- One side of a spraying drone's landing gear: it stands on the ground and carries the body and the tank. 400 a year.
- Datum: the ground, the machine's centre plane, and its middle fore and aft.
- Top: two sockets with 20.1 mm bores, 26 mm long, running fore and aft. Their centres are 352 mm up, 110 mm from the centre plane and 68 mm ahead of and behind the middle. An M4 screw crosses each bore level, through its centre.
- Crossbar: an 18 x 1.5 mm tube of 6061, fore and aft, 184 mm up and 192 mm from the centre plane. Its open ends are coped for a 20 mm round and meet it 192 mm ahead of and behind the middle.
- Stance: at least 250 mm from the centre plane, with 350 mm or more of straight ground contact.
- Load: a landing at twice full weight, 354 N.
- Wet grass, mud, spray chemicals.

One tube can be runner and both legs, so there is no joint near the ground. The sockets fix its diameter at 20 mm; I take a 1.5 mm wall.

All four bends lie in one plane, which keeps bending and checking simple. The 26 degree lean comes from turning the finished skid in its sockets. The cross holes are drilled at that angle, 4.1 mm for the M4 screws, so they set the lean.

The runner lies 277 mm out and touches the ground over about 404 mm. The bends have a 40 mm radius, two diameters, and need a mandrel. They leave the top ends straight through the sockets.

Each leg takes 177 N at up to 206 mm from its socket (167 out, 121 along): 36 N m, or at most 97 MPa, even if the crossbar helps with nothing. Aged 6061 yields at about 240.

The crossbar is welded in. Its ends would then be shut, so a 3 mm hole in each leg lets the hot air out. Tube is bent soft, welded, solution-treated, aged to T6 and powder-coated. The last 26 mm of each top end and its cross hole are masked from the powder: a coat of 0.06 to 0.08 mm would make the end at least 20.12 mm across, too big for the 20.1 mm bore.

The part in CadQuery (millimetres):

```python
"""Skid. In its own plane: x along the runner, y up the legs, z outboard.

The origin is the middle of the runner's axis, 10 mm above the ground and 277 mm from the centre plane. Fitted, the legs lean inboard by LEG_LEAN.
"""

import math
import cadquery as cq

LEG_D, LEG_WALL, LEG_BEND_R = 20, 1.5, 40
SKID_X, SKID_Y, LEG_TOP_X, LEG_TOP_Y, LEG_TOP_Z = 277, 258, 110, 128, 352
BAR_Z = 184
BAR_VENT_D = 3  # under each end of the crossbar, a hole in the leg lets its air out as it is welded shut
SOCKET_Y = 68
SOCKET_L = 26
LEG_HOLE = 4.1
LEG_RISE = math.hypot(SKID_X - LEG_TOP_X, LEG_TOP_Z - LEG_D / 2)
LEG_LEAN = math.degrees(math.asin((SKID_X - LEG_TOP_X) / LEG_RISE))
LEG_RAKE = math.degrees(math.atan((SKID_Y - LEG_TOP_Y) / LEG_RISE))
BAR_RISE = (BAR_Z - LEG_D / 2) / math.cos(math.radians(LEG_LEAN))
BAR_HALF = SKID_Y - BAR_RISE * math.tan(math.radians(LEG_RAKE))
BOTH = (1, -1)


def mirrored(half):
    """The corners of a right half, and then those of the left."""
    return [*half, *[(-c[0], *c[1:]) for c in reversed(half) if c[0]]]


end = SOCKET_Y - SOCKET_L / 2
corners = mirrored([(end, LEG_RISE), (LEG_TOP_Y, LEG_RISE), (SKID_Y, 0)])
path = cq.Wire.makePolygon([cq.Vector(x, y, 0) for x, y in corners]).fillet(LEG_BEND_R)
skid = (
    cq.Workplane("YZ", origin=(end, LEG_RISE, 0))
    .circle(LEG_D / 2)
    .circle(LEG_D / 2 - LEG_WALL)
    .sweep(path)
)

leg_holes = (
    cq.Workplane("XY", origin=(0, LEG_RISE, 0))
    .transformed(rotate=(LEG_LEAN, 0, 0))
    .pushPoints([(s * SOCKET_Y, 0) for s in BOTH])
    .circle(LEG_HOLE / 2)
    .extrude(LEG_D / 2 + 1, both=True)
)
skid = skid.cut(leg_holes)

rake = math.radians(LEG_RAKE)
for s in BOTH:
    inward = cq.Plane(
        origin=(s * BAR_HALF, BAR_RISE, 0),
        xDir=(0, 0, 1),
        normal=(-s * math.cos(rake), -math.sin(rake), 0),
    )
    skid = skid.cut(cq.Workplane(inward).circle(BAR_VENT_D / 2).extrude(LEG_D))

result = skid
```
